- Insert in the outlet tube of a hand sprayer. It makes the water swirl before the orifice, and backs up the outlet valve.
- Datum: front face of the nozzle cap; distances run back along the tube.
- Cap: flat inner face at 1.2 mm, round a 1.8 mm cone that leads to a 0.6 mm orifice. Its bore is 9.4 mm.
- Tube: mouth at 2.5 mm, bore 5.2 mm for the first 4 mm, then narrowing slowly to 4.7 mm.
- An O-ring, 7 × 1.5, sits on the tube's 7 mm nose and must be kept from slipping off the front.
- Valve ball: 4 mm, centre at 29.3 mm when shut, to be stopped after 1 mm of forward lift.
- Valve spring: 3.8 mm outside, 3.2 mm inside, 11.5 mm free, 0.21 N/mm. It touches the ball at 28.1 mm and should press with about 0.2 N.
- All water, 0.76 ml a squeeze at 3 bar, passes this piece. 100,000 a year.

One PP moulding does four jobs along its length. At the front an 8.9 mm head, 1.3 mm thick, covers the end of the O-ring's seat and meets the cap's inner face.

In that face two channels, 0.6 mm wide and deep, enter a 1.8 mm chamber 0.5 mm off its centre, which sets the water spinning. Together they have 0.72 mm² of section, against 0.28 mm² in the orifice, so the orifice remains the tightest place.

Behind the head a 5.29 mm plug with a small bead is pressed into the tube. Two lengthwise grooves, 1.6 mm wide, carry the water past it.

The rod ends in a step at 17.5 mm, where the spring is 10.6 mm long and presses with 0.19 N. A 2.4 mm tail goes on inside the spring to 26.3 mm and stops the ball after 1 mm. The mould's halves form the grooves, and a slide forms the face.

CAD program (CadQuery, mm):

```python
"""Spinner."""

from math import sqrt
import cadquery as cq

WALL = 1.2
TIGHT = 0.09
BITE = 0.25
OUTLET_D = 5.2
OUTLET_END = 29.5
STEM_FACE = 2.5
STEM_D = 8.9
SPINNER_HEAD, SPINNER_PLUG, SPINNER_ROD, SPINNER_L, SPINNER_TIP = STEM_D, 4, 4.2, 17.5, 2.4
GROOVE_W, GROOVE_R, SWIRL_D, SWIRL_W, SWIRL_DEPTH = 1.6, 1.4, 1.8, 0.6, 0.6
BALL_D, BALL_LIFT = 4, 1
OUTLET_SEAT = OUTLET_END + OUTLET_D / 2  # where its 90 degree cone would close
OUTLET_BALL_AT = OUTLET_SEAT - BALL_D / sqrt(2)
SPINNER_END = OUTLET_BALL_AT - BALL_D / 2 - BALL_LIFT


def turned(*outline):
    """A solid of revolution from (radius, z) corners."""
    return cq.Workplane("XZ").polyline(outline).close().revolve(360, (0, 0, 0), (0, 1, 0))


def bead(d, z, way=1):
    """The outline of a ring round a pressed fit of size d, on the shaft (way 1) or in the socket (way -1)."""
    foot, crest = (d + way * TIGHT) / 2, (d + way * BITE) / 2
    return (foot, z - 0.5), (crest, z), (foot, z + 0.5)


plug = (OUTLET_D + TIGHT) / 2
spinner = turned((0, WALL), (SPINNER_HEAD / 2, WALL), (SPINNER_HEAD / 2, STEM_FACE), (plug, STEM_FACE),
                 *bead(OUTLET_D, STEM_FACE + SPINNER_PLUG / 2), (plug, STEM_FACE + SPINNER_PLUG),
                 (SPINNER_ROD / 2, STEM_FACE + SPINNER_PLUG + 1), (SPINNER_ROD / 2, SPINNER_L), (SPINNER_TIP / 2, SPINNER_L),
                 (SPINNER_TIP / 2, SPINNER_END), (0, SPINNER_END))

# Two grooves feed two channels that enter the swirl chamber at a tangent
groove_x = GROOVE_R + SPINNER_HEAD / 2
grooves = (
    cq.Workplane("XY")
    .pushPoints([(groove_x, 0), (-groove_x, 0)])
    .rect(SPINNER_HEAD, GROOVE_W)
    .extrude(SPINNER_L)
)
channel_x, channel_y = GROOVE_R / 2, (GROOVE_W - SWIRL_W) / 2
swirl = (
    cq.Workplane("XY", origin=(0, 0, WALL))
    .circle(SWIRL_D / 2)
    .extrude(SWIRL_DEPTH)
    .pushPoints([(channel_x, channel_y), (-channel_x, -channel_y)])
    .rect(GROOVE_R, SWIRL_W)
    .extrude(SWIRL_DEPTH)
)

result = spinner.cut(grooves).cut(swirl)
```
